The electrical cabinet of a battery-driven cart is sealed against dust, so its heat must leave through the back wall. Two of these coolers hang outside, one behind each group of devices, and one design should serve both places.

- Heat: 120 W at most, in still air at 40 °C. The mounting face should stay below 70 °C.
- Place 1 closes a window of 314 × 232 mm, with a 2 mm rubber gasket between cooler and wall. Eight M6 screws sit round it, at ±48 and ±144 mm across and ±128 mm up from its centre.
- Through the window two motor controllers are screwed to the cooler, centred at ±80 mm, each with M6 screws at ±63 and ±103 mm.
- Place 2 uses the same eight outer screws.
- No dust path may open at any screw. 120 a year.

Still air calls for area and wide gaps, not dense fins. I use a finned 6063 profile, 360 mm wide, with 20 fins 72 mm high on an 18 mm pitch. They taper from 5 to 3 mm, so at least 13 mm of air stays between them. Cut 280 mm long and hung with the fins upright, it has 20 × 2 × 72 × 280 mm = 0.8 m² of fin surface. At about 6 W/m²K that is 5 W/K, so 120 W warms it by 24 K to about 64 °C. This is to be tested.

The base is 18 mm thick for the sake of the screws. Sixteen M6 holes are tapped 12.5 mm and drilled 15.5 mm deep, which leaves 1 mm under the drill's point. All are blind, so the cabinet stays sealed in either place.

At this volume a stock profile, sawn and drilled, needs no die of our own. Black anodising helps it to radiate.

CAD program (FreeCAD, mm):

```python
"""Heat sink."""

import math
import FreeCAD as App
import Part
from FreeCAD import Vector

SINK_W = 360
SINK_H = 280
SINK_BASE = 18
SINK_TAP = 12.5
SINK_DRILL = 15.5
FINS, FIN_H, FIN_ROOT, FIN_TIP = 20, 72, 5, 3
SINK_RIM = [(a, b * 128) for a in (-144, -48, 48, 144) for b in (-1, 1)]
ON_SINK = [(-80, 0), (80, 0)]
CONTROLLER_HOLES = [(a * 63, b * 103) for a in (-1, 1) for b in (-1, 1)]


def corners(points):
    """A closed outline of (x, z, radius) points as (start, middle, end) of each rounded corner."""
    out = []
    for before, here, after in zip(points[-1:] + points[:-1], points, points[1:] + points[:1]):
        p, size = Vector(here[0], 0, here[1]), here[2]
        u = (Vector(before[0], 0, before[1]) - p).normalize()
        v = (Vector(after[0], 0, after[1]) - p).normalize()
        half = u.getAngle(v) / 2
        reach = size / math.tan(half)
        out.append((p + u * reach, p + (u + v).normalize() * (size / math.sin(half) - size), p + v * reach))
    return out


def section(points):
    """The face inside an outline of (x, z) points."""
    bends, edges = corners(points), []
    for (start, middle, end), (following, _, _) in zip(bends, bends[1:] + bends[:1]):
        edges.append(Part.Arc(start, middle, end).toShape())
        if (following - end).Length > 1e-6:
            edges.append(Part.LineSegment(end, following).toShape())
    return Part.Face(Part.Wire(edges))


def both_ways(half):
    """An outline from its half at x > 0."""
    return half + [(-p[0], *p[1:]) for p in half[::-1]]


def about(centre, points):
    return [(centre[0] + p[0], centre[1] + p[1]) for p in points]


FIN_PITCH = SINK_W / FINS
FIN = both_ways([(FIN_ROOT / 2, -SINK_BASE, 3), (FIN_TIP / 2, -SINK_BASE - FIN_H, 1)])
SINK_PROFILE = [(-SINK_W / 2, -SINK_BASE, 1), (-SINK_W / 2, 0, 1), (SINK_W / 2, 0, 1), (SINK_W / 2, -SINK_BASE, 1),
                *[(SINK_W / 2 - (k + 0.5) * FIN_PITCH + x, z, r) for k in range(FINS) for x, z, r in FIN]]
SINK_TAPS = SINK_RIM + [p for at in ON_SINK for p in about(at, CONTROLLER_HOLES)]


def make_heat_sink():
    """Drawn with its mounting face at z = 0 and its fins toward -z; y is up as it hangs, so that the fins stand upright. Its holes are blind, so that it keeps the cabinet sealed, and it fits either place."""
    profile = section(SINK_PROFILE)
    profile.translate(Vector(0, -SINK_H / 2, 0))
    sink = profile.extrude(Vector(0, SINK_H, 0))
    down = Vector(0, 0, -1)
    holes = []
    for x, y in SINK_TAPS:
        holes.append(Part.makeCylinder(6 / 2, SINK_TAP, Vector(x, y, 0), down))
        holes.append(Part.makeCylinder(5 / 2, SINK_DRILL, Vector(x, y, 0), down))
    return sink.cut(holes)


result = make_heat_sink()
Part.show(result)
```
